A pump shaft turning at 60,000 rpm needs a lower plane where its balance can be corrected, also after the pump is closed. Heights are in mm above the shoulder that rests on the shaft's ball bearing.

- Shaft: plain, 10 mm in diameter, from 0 to 57.
- Motor magnet: 16 mm across, on the shaft from 31 to 57.
- Bearing housing below: its top is at 4.
- Assembly: the shaft, with this part on it, is lowered through a 17 mm bore.
- Access: one radial hole in the pump's wall, 8.8 mm across, at height 12.
- Correct to 0.1 g mm, in any direction.
- Through the same hole, a pin must be able to stop the shaft turning while the bearing's nut is undone.
- Backing vacuum with oil vapour; up to 100 °C.
- 1,500 pumps a year, one in each.

The access hole is 19 mm below the magnet. I make the collar 23 mm long, so that butting it against the magnet brings its holes, 4 mm from the lower end, in line with the access.

Six M3 holes go through the wall, 60 degrees apart, so no direction is more than 30 degrees from a hole. Set screws ground to weight go in them. A screw's centre is 6.5 mm from the axis, so 0.1 g mm is 0.1/6.5 = 15 mg of steel. An empty hole takes the holding pin.

The outside is 16 mm, like the magnet, which passes the 17 mm bore with 0.5 mm a side. The wall is then just under 3 mm, enough for a 3 mm screw. Its rim runs at 50 m/s, so hoop stress is at most 7,900 × 50² = 20 MPa, or about 60 beside a hole.

I turn it from 303 stainless, which taps cleanly and does not rust. The 10.04 mm bore leaves 0.02 mm a side for adhesive.

CAD program (CadQuery, mm):

```python
"""Balance collar, from its lower end, which is 8 mm above the shaft's shoulder. Names in _Z are heights above the pump's underside."""

import cadquery as cq

M3 = (3, 0.5)
FIT = 0.04
PURGE_Z = 65
BEARING_W = 7
BEARING_Z = 46
SHAFT_Z = BEARING_Z + BEARING_W
MAGNET_SEAT_D = 10
MAGNET_SEAT_L = 57
MOTOR_MAGNET_D = 16
MOTOR_MAGNET_L = 26
BALANCE_H, BALANCE_HOLES = 23, 6
BALANCE_Z = SHAFT_Z + MAGNET_SEAT_L - MOTOR_MAGNET_L - BALANCE_H

collar = (
    cq.Workplane("XY")
    .circle(MOTOR_MAGNET_D / 2)
    .circle((MAGNET_SEAT_D + FIT) / 2)
    .extrude(BALANCE_H)
    .faces(">Z").edges().chamfer(0.3)
    .faces("<Z").edges(cq.selectors.RadiusNthSelector(-1)).chamfer(0.3)
)

hole = (
    cq.Workplane("YZ", origin=(0, 0, PURGE_Z - BALANCE_Z))
    .circle(M3[0] / 2)
    .extrude(MOTOR_MAGNET_D)
)
for k in range(BALANCE_HOLES):
    collar = collar.cut(hole.rotate((0, 0, 0), (0, 0, 1), 360 * k / BALANCE_HOLES))

result = collar
```
